This is the plate of a lidded, single-use 384-well cell assay set. Datum: centre of the base, z up, A1 at +x −y.

1. Base 127.76 × 85.48 mm ±0.25; height 14.35 mm.
2. Gripper flange 2.41 ±0.38 mm high, 1.27 mm wide or more, interruptions allowed.
3. Wells 24 × 16, pitch 4.5 mm, centred; each 120 µL and 9 mm² of flat floor or more; undersides above z 1. Read from above without stray light.
4. The lid lands at z 13.95, outside 121.2 × 78.9 mm. Its skirt hangs to z 7.45, 125.0 × 82.7 mm inside, A1 corner cut 5.7 mm.
5. Stacks over a lid border 124.2 × 81.9 mm, 1.5 mm high, or over its own kind.
6. Jaws squeeze mid-side with 26 N; spin at 1,000 g with 50 µL a well and 22 g of lid.
7. 37 °C, radiation, ethanol wipes.
8. 500,000 a year.

Walls this thin and deep, in this number, call for injection moulding. I choose polystyrene with carbon black: stiff, safe under radiation, and dark enough to absorb stray light.

Square wells, 3.7 mm at the mouth and 3.3 mm at the floor, hold 138 µL; round ones of that width would hold 111 µL. The 1° taper frees the pins. Floors are 0.9 mm thick.

A solid frame round the block would sink, so it is a channel open downward, with 1.2 mm walls and 40 ribs that carry the block in the spin. Two ribs also back each grip pad. The pads stop at z 6.7, 0.75 mm below the lid's skirt, and their grooves run along the pull.

The body's A1 corner is cut 5.5 mm to match the lid. A recess 1.3 mm deep under the flange takes the lid's border with 0.3 mm of play a side. In an open stack, short rib legs stand on the deck below and keep the block 0.25 mm off its rims.

The model, in CadQuery:

```python
"""Plate."""

import cadquery as cq
from math import radians, sqrt, tan

BASE_L, BASE_W, BASE_R = 127.76, 85.48, 2.5  # the plate stands on the whole unbroken flange
HEIGHT = 14.35
FLANGE_Z = 2.6  # 2.41 +-0.38
BODY_L, BODY_W, BODY_R = 124.4, 82.1, 1.2  # SBS top, where it leaves the flange
KEY = 5.5  # the cut corner at A1
DECK_Z = 13.95
EDGE_R = 0.3
DRAFT, SIDE_DRAFT = 1, 2
PANEL_L, PANEL_W, PANEL_DEPTH = 23, 4.8, 0.15
GRIP_L, GRIP_Z = 21.5, 6.7
GROOVES, GROOVE_PITCH, GROOVE_W, GROOVE_DEPTH = 25, 0.85, 0.5, 0.15
WALL, HOLLOW_R = 1.2, 0.8
FLANGE_WALL, RECESS, LEAD_IN = 1.5, 1.3, 0.3  # the recess takes a lid's border or a deck, whose edge radius adds to the lead-in
RIB_T, RIB_PITCH, RIB_DRAFT = 0.8, 9, 0.5  # the ribs carry the well block in a centrifuge
SIDE_RIBS, END_RIBS = 12, 8  # the middle ones back the grip pads
RIB_LEG, LEG_R, LEG_RAMP = 1, 3, 20  # by the outer wall the ribs come down to stand on the deck of a plate below
COLUMNS, ROWS, PITCH = 24, 16, 4.5
WELL, WELL_R = 3.7, 0.5
GRID_WALL, GRID_R = 1.1, 0.5
WELL_DEPTH, FLOOR = 11.5, 0.9  # the floor is flat right up to the walls, for 0.11 cm2 of growth area
DIMPLE_D, DIMPLE_DEPTH = 2, 0.6  # keeps the gate's scar sunk, under the middle crossing of the well walls
SLOPE = tan(radians(SIDE_DRAFT))
DECK_L = BODY_L - 2 * SLOPE * (DECK_Z - FLANGE_Z)
GRID_L, GRID_W = ((count - 1) * PITCH + WELL + 2 * GRID_WALL for count in (COLUMNS, ROWS))
RECESS_L, RECESS_W = BASE_L - 2 * FLANGE_WALL, BASE_W - 2 * FLANGE_WALL
UNDER_Z = HEIGHT - WELL_DEPTH - FLOOR


def rounded(length, width, radius):
    """A rectangle with rounded corners."""
    return cq.Sketch().rect(length, width).vertices().fillet(radius).reset()


def keyed(out, radius):
    """The body's outline with its cut corner, moved outward by out."""
    return (
        cq.Sketch()
        .rect(BODY_L + 2 * out, BODY_W + 2 * out)
        .vertices(">X and <Y")
        .chamfer(KEY + out * (2 - sqrt(2)))
        .reset()
        .vertices()
        .fillet(radius)
        .reset()
    )


def standing(outline, z, height, angle):
    """A drafted prism that narrows upward from height z."""
    return cq.Workplane("XY", origin=(0, 0, z)).placeSketch(outline).extrude(height, taper=angle)


def hanging(outline, z, depth, angle):
    """A drafted prism that narrows downward from height z."""
    return standing(outline, 0, depth, angle).rotate((0, 0, 0), (1, 0, 0), 180).translate((0, 0, z))


def grid(part, pitch, columns, rows):
    """Copies of a part in a centred grid."""
    return (
        cq.Workplane("XY")
        .rarray(pitch, pitch, columns, rows)
        .eachpoint(lambda loc: part.val().moved(loc))
    )


def make_well():
    """The room of one well: square, tapered, with a flat floor and rounded corners."""
    taper = hanging(cq.Sketch().rect(WELL, WELL), HEIGHT, WELL_DEPTH, DRAFT)
    return taper.edges("not #Z").fillet(WELL_R)


def make_groove():
    """One groove of a grip pad, leaning with the front face of the flange."""
    return (
        cq.Workplane("XY", origin=(0, 0, -GRIP_Z))
        .polyline([(-GROOVE_W, -GROOVE_DEPTH), (GROOVE_W, -GROOVE_DEPTH), (0, GROOVE_DEPTH)])
        .close()
        .extrude(2 * GRIP_Z)
        .rotate((0, 0, 0), (1, 0, 0), -DRAFT)
        .translate((0, -BASE_W / 2, 0))
    )


def make_underside():
    """The room under the deck and the well block, between the ribs."""
    hollow, within_legs = keyed(-WALL, HOLLOW_R), keyed(-WALL - RIB_LEG, LEG_R)
    block = hanging(rounded(GRID_L, GRID_W, GRID_R), DECK_Z, DECK_Z - RECESS, DRAFT)
    side_rib, end_rib = (
        hanging(cq.Sketch().rect(*size), DECK_Z - WALL, DECK_Z - WALL - RECESS, RIB_DRAFT)
        for size in ((RIB_T, BASE_W), (BASE_L, RIB_T))
    )

    # Hollow frame and cored grip pads, bridged by ribs from the outer wall to the well block
    room = (
        standing(hollow, RECESS, DECK_Z - WALL - RECESS, SIDE_DRAFT)
        .union(standing(cq.Sketch().rect(GRIP_L - 2 * WALL, RECESS_W), 0, GRIP_Z - WALL, DRAFT))
        .cut(cq.Workplane("XY").box(BASE_L, BASE_W, RECESS, centered=(True, True, False)))
        .cut(block)
        .cut(grid(side_rib, RIB_PITCH, SIDE_RIBS, 1))
        .cut(grid(end_rib, RIB_PITCH, 1, END_RIBS))
    )
    room = room.edges().filter(lambda edge: edge.BoundingBox().zmax > GRIP_Z).fillet(EDGE_R)

    # Stacking recess; the lower edges of the ribs rise from it and run flush into the underside of the block
    return (
        room.union(standing(rounded(RECESS_L, RECESS_W, BASE_R - FLANGE_WALL), 0, RECESS, DRAFT))
        .union(standing(within_legs, RECESS, UNDER_Z - RECESS, 90 - LEG_RAMP))
        .union(cq.Solid.makeCone(DIMPLE_D / 2, 0, DIMPLE_DEPTH, cq.Vector(0, 0, UNDER_Z)))
    )


body, underside, well, groove = keyed(0, BODY_R), make_underside(), make_well(), make_groove()

# Flange and upper wall
plate = (
    standing(rounded(BASE_L, BASE_W, BASE_R), 0, FLANGE_Z, DRAFT)
    .union(standing(body, FLANGE_Z, DECK_Z - FLANGE_Z, SIDE_DRAFT))
    .faces(">Z")
    .edges()
    .fillet(EDGE_R)
)

# Grip pads, blended into the upper wall along with the flange
around_body = cq.selectors.BoxSelector(
    (-BODY_L / 2 - EDGE_R, -BODY_W / 2 - EDGE_R, FLANGE_Z - EDGE_R),
    (BODY_L / 2 + EDGE_R, BODY_W / 2 + EDGE_R, GRIP_Z + EDGE_R),
)
beside_pads = cq.selectors.BoxSelector(
    (-GRIP_L / 2, -BASE_W / 2, FLANGE_Z - EDGE_R),
    (GRIP_L / 2, BASE_W / 2, FLANGE_Z + EDGE_R),
)
plate = (
    plate.union(standing(cq.Sketch().rect(GRIP_L, BASE_W), 0, GRIP_Z, DRAFT))
    .edges(around_body + beside_pads)
    .fillet(EDGE_R)
)
grooves = grid(groove, GROOVE_PITCH, GROOVES, 1)
plate = plate.cut(grooves).cut(grooves.rotate((0, 0, 0), (0, 0, 1), 180))

# Label panel at the far end from A1
plate = plate.cut(
    cq.Workplane("XY", origin=(-DECK_L / 2, 0, DECK_Z - PANEL_DEPTH))
    .rect(2 * PANEL_W, PANEL_L)
    .extrude(PANEL_DEPTH)
)

# Hollow underside with its lead-in, and the well block, which stands a little proud of the deck
plate = plate.cut(underside)
plate = plate.newObject(plate.faces("<Z").val().innerWires()[0].Edges()).chamfer(LEAD_IN)
plate = plate.union(standing(rounded(GRID_L, GRID_W, GRID_R), DECK_Z, HEIGHT - DECK_Z, SIDE_DRAFT))

result = plate.cut(grid(well, PITCH, COLUMNS, ROWS))
```
